Please design the sheet for the stator stack of an eight-pole servo motor. The stack is 60 mm long; everything is measured from the axis.
- Outside: an aluminium frame with a 121.8 mm bore, which can be heated to 150 °C for assembly (it opens by 0.37 mm). The stack should stay tight to about 90 °C. A 4 mm pin at 0° reaches in to radius 59.
- Inside: a rotor 78.6 mm across, turning at up to 4,000 r/min.
- Winding: 12 coils, one a tooth, with a tooth centred at 0°. They are wound in place by a needle 2.2 mm wide.
- Each tooth's insulator has a 1.5 mm stud at radius 52, on the tooth's centre line.

A tooth carries about 16.8 T mm of magnet flux, and the ring behind it half of that. The sheets are to be joined along their backs without standing out. We build 6,000 stacks a year.

In 0.5 mm M400-50A a stack takes 120 sheets; 720,000 a year call for a progressive die.

The outside is 121.9 mm, 0.10 mm over the frame's bore. Aluminium outgrows steel by about 11.4 millionths a kelvin, so the fit lasts for 0.10/(121.8 × 11.4e-6) = 72 K, to about 92 °C. The 80 mm bore leaves 0.7 mm of air to the rotor.

Teeth 11 mm wide run at 16.8/(11 × 0.96) = 1.6 T. The yoke is 8 mm deep and runs at 1.1 T. The slots' backs lie on one circle, so that depth is the same behind the whole slot.

Slot mouths of 3 mm pass the needle with 0.4 mm a side. Twelve grooves in the back, 4.1 mm wide and 2.4 mm deep, sink the weld seams, and one takes the pin. The stud holes are 1.6 mm and end at radius 52.8, just short of the yoke; beside them the tooth reaches up to 1.9 T.

The model, in CadQuery:

```python
"""Stator lamination."""

from math import cos, radians, sin, tan
import cadquery as cq

SHEET_T = 0.5
SLOTS = 12
STATOR_SEAT, SHRINK = 121.8, 0.1  # a bonded shrink fit: 0.10 to 0.14 tight, which lasts to 92 C; above that its epoxy carries torque and heat
STATOR_D = STATOR_SEAT + SHRINK
STATOR_BORE, TOOTH_W, YOKE = 80, 11, 8
SLOT_BACK = STATOR_D / 2 - YOKE  # the slots' backs lie on one circle, so that the yoke is equally deep behind all of a slot
TIP_ROOT = 41.8
TIP_BACK = 40.4
SLOT_GAP = 3
NOTCH_W = 4.1
NOTCH_DEEP = 2.4
STUD_AT = 52
STUD_D = 1.5


def slot_side(inset=0):
    """The corners of one side of a slot that lies about +X: its back, the root of the tooth's tip, and the mouth."""
    half = radians(180 / SLOTS)

    def beside(u, v):
        return u * cos(half) + v * sin(half), u * sin(half) - v * cos(half)

    tip = (TIP_BACK * sin(half) - SLOT_GAP / 2) / cos(half)
    return [beside(SLOT_BACK - inset, TOOTH_W / 2 + inset), beside(TIP_ROOT + inset, TOOTH_W / 2 + inset), beside(TIP_BACK + inset, tip + inset * tan(half))]


def both_sides(points):
    return [*points, *((x, -y) for x, y in points[::-1])]


def slot_body(inset=0):
    back = cq.Workplane("XY").circle(SLOT_BACK - inset).extrude(SHEET_T)
    return (
        cq.Workplane("XY")
        .polyline([((SLOT_BACK - inset) / cos(radians(180 / SLOTS)), 0), *both_sides([*slot_side(inset), (STATOR_BORE / 2 - 2, SLOT_GAP / 2)])])
        .close()
        .extrude(SHEET_T)
        .intersect(back)
    )


STUD_HOLE = STUD_D + 0.1

lamination = (
    cq.Workplane("XY")
    .circle(STATOR_D / 2)
    .circle(STATOR_BORE / 2)
    .extrude(SHEET_T)
    .polarArray(0, 180 / SLOTS, 360, SLOTS)
    .eachpoint(slot_body().val(), combine="cut")
    # grooves for the weld seams and the frame's pin
    .polarArray(STATOR_D / 2, 0, 360, SLOTS)
    .rect(2 * NOTCH_DEEP, NOTCH_W)
    .cutThruAll()
    # they take the insulators' studs
    .polarArray(STUD_AT, 0, 360, SLOTS)
    .circle(STUD_HOLE / 2)
    .cutThruAll()
)

result = lamination
```
